Each soft finger of a gripper needs a rigid carrier that hinges on the frame; at three a gripper, 600 a year. The hinge axis is the origin, x points outward and z along the finger. The frame's fork has a 13 mm gap and a bottom at x = -5.5 mm; the frame's top face is 4 mm above the axis. A link with the same gap pulls or pushes at x = 20 mm, z = 0 with up to 68 N. Both pins are 4 mm steel sleeves. The finger's root is 43 mm long, 20 mm wide and 10 mm high, centred at x = 14 mm, with its base at z = 11.5 mm and M3 cross holes at x = -1 and 29 mm, z = 16.5 mm. Indoors it swings from 20° outward to 25° inward, with 10 N pressing at z = 75 mm.

The carrier is a channel for the finger above a tongue for the two pins, printed in PLA in one piece. It stands on its outer end in the printer, so the link's pull runs along the layers and the seat needs no support.

The channel is 25 mm wide, with 2.5 mm cheeks for the cross screws. The tongue is 12.4 mm wide, which leaves 0.3 mm a side in both forks, and has 4.1 mm holes for the sleeves.

The inward swing sets two slopes. A square inner corner under the channel would dip 2.6 mm into the frame; cut back by 7.5 × 3.5 mm, it clears by about 0.5 mm. An upright inner face on the tongue would strike the bottom of the fork, so it leans 15° and keeps about 0.7 mm. A 2 mm radius blends the tongue's outer end into the channel.

The part in CadQuery (millimetres):

```python
"""Holder. The hinge is the origin."""

import math
import cadquery as cq

PLATE_T = 8  # frame and links
EYE_R = PLATE_T / 2  # round ends at all pivots
ARM_W = 25  # over the channel's cheeks
TONGUE_W = 12.4
LEVER = 20  # hinge to the upper link pin
LEAD_IN = 0.4  # chamfer on bores, seats and tongues
EDGE_R = 0.8  # rounded edges of the channel
M3_CLEAR = 3.4
PIVOT_HOLE = 4.1  # through the tongue, on the sleeves
ROOT_L = 43
ROOT_X = 14  # middle of the root
ROOT_Z = 11.5  # the seat
ROOT_H = 10
ROOT_SCREWS = 30  # apart
HOLDER_Z = 5  # underside of the channel
HOLDER_RELIEF = (7.5, 3.5)  # slope that clears the frame when the fingers close
HOLDER_HEEL_R = 3
HOLDER_CORNER_R = 1
TONGUE_BLEND_R = 2  # the tongue's outer end into the channel
TONGUE_LEAN = 15  # degrees: the tongue's inner face clears the bottom of the frame's fork
FINGER_W = 20
ROOT_TOP = ROOT_Z + ROOT_H
ROOT_HOLES = [(ROOT_X + side * ROOT_SCREWS / 2, ROOT_Z + ROOT_H / 2) for side in (-1, 1)]


def bore_tool(d, length, lead=LEAD_IN):
    """A through hole along y, centred on the origin, with a lead-in at both mouths."""
    r, h = d / 2, length / 2
    return (
        cq.Workplane("XY")
        .polyline([(0, -h), (r + lead, -h), (r, lead - h), (r, h - lead), (r + lead, h), (0, h)])
        .close()
        .revolve(360, (0, 0), (0, 1))
    )


inner, outer = ROOT_X - ROOT_L / 2, ROOT_X + ROOT_L / 2

lean = math.radians(TONGUE_LEAN)
inner_face = [(z * math.tan(lean) - EYE_R / math.cos(lean), z) for z in (ROOT_Z, -EYE_R)]
tongue = (
    cq.Workplane("XZ")
    .polyline([(LEVER + EYE_R, -EYE_R), (LEVER + EYE_R, ROOT_Z), *inner_face])
    .close()
    .extrude(TONGUE_W / 2, both=True)
    .edges("|Y and <Z")
    .fillet(EYE_R)
    .faces("|Y")
    .edges()
    .chamfer(LEAD_IN)
)

# blend
blend_x, blend_z = LEVER + EYE_R + TONGUE_BLEND_R, HOLDER_Z - TONGUE_BLEND_R
blend_mid = TONGUE_BLEND_R * math.sqrt(0.5)
blend = (
    cq.Workplane("XZ")
    .moveTo(LEVER + EYE_R, blend_z)
    .threePointArc((blend_x - blend_mid, blend_z + blend_mid), (blend_x, HOLDER_Z))
    .lineTo(LEVER + EYE_R, HOLDER_Z)
    .close()
    .extrude(TONGUE_W / 2 - LEAD_IN, both=True)
)

# the finger's seat, with a lead-in
seat = (
    cq.Workplane("YZ")
    .polyline([
        (-FINGER_W / 2, ROOT_Z),
        (FINGER_W / 2, ROOT_Z),
        (FINGER_W / 2, ROOT_TOP - LEAD_IN),
        (FINGER_W / 2 + LEAD_IN, ROOT_TOP),
        (-FINGER_W / 2 - LEAD_IN, ROOT_TOP),
        (-FINGER_W / 2, ROOT_TOP - LEAD_IN),
    ])
    .close()
    .extrude(ROOT_L, both=True)
)

holder = (
    cq.Workplane("XZ")
    .polyline([
        (inner + HOLDER_RELIEF[0], HOLDER_Z),
        (outer, HOLDER_Z),
        (outer, ROOT_TOP),
        (inner, ROOT_TOP),
        (inner, HOLDER_Z + HOLDER_RELIEF[1]),
    ])
    .close()
    .extrude(ARM_W / 2, both=True)
    .edges("|Y and >X and <Z")
    .fillet(HOLDER_HEEL_R)
    .edges("|Y and >Z")
    .fillet(HOLDER_CORNER_R)
    .faces("|Y")
    .edges()
    .fillet(EDGE_R)
    .union(tongue)
    .union(blend)
    .cut(seat)
)

for x in (0, LEVER):
    holder = holder.cut(bore_tool(PIVOT_HOLE, TONGUE_W).translate((x, 0, 0)))
for x, z in ROOT_HOLES:
    holder = holder.cut(bore_tool(M3_CLEAR, ARM_W).translate((x, 0, z)))

result = holder
```
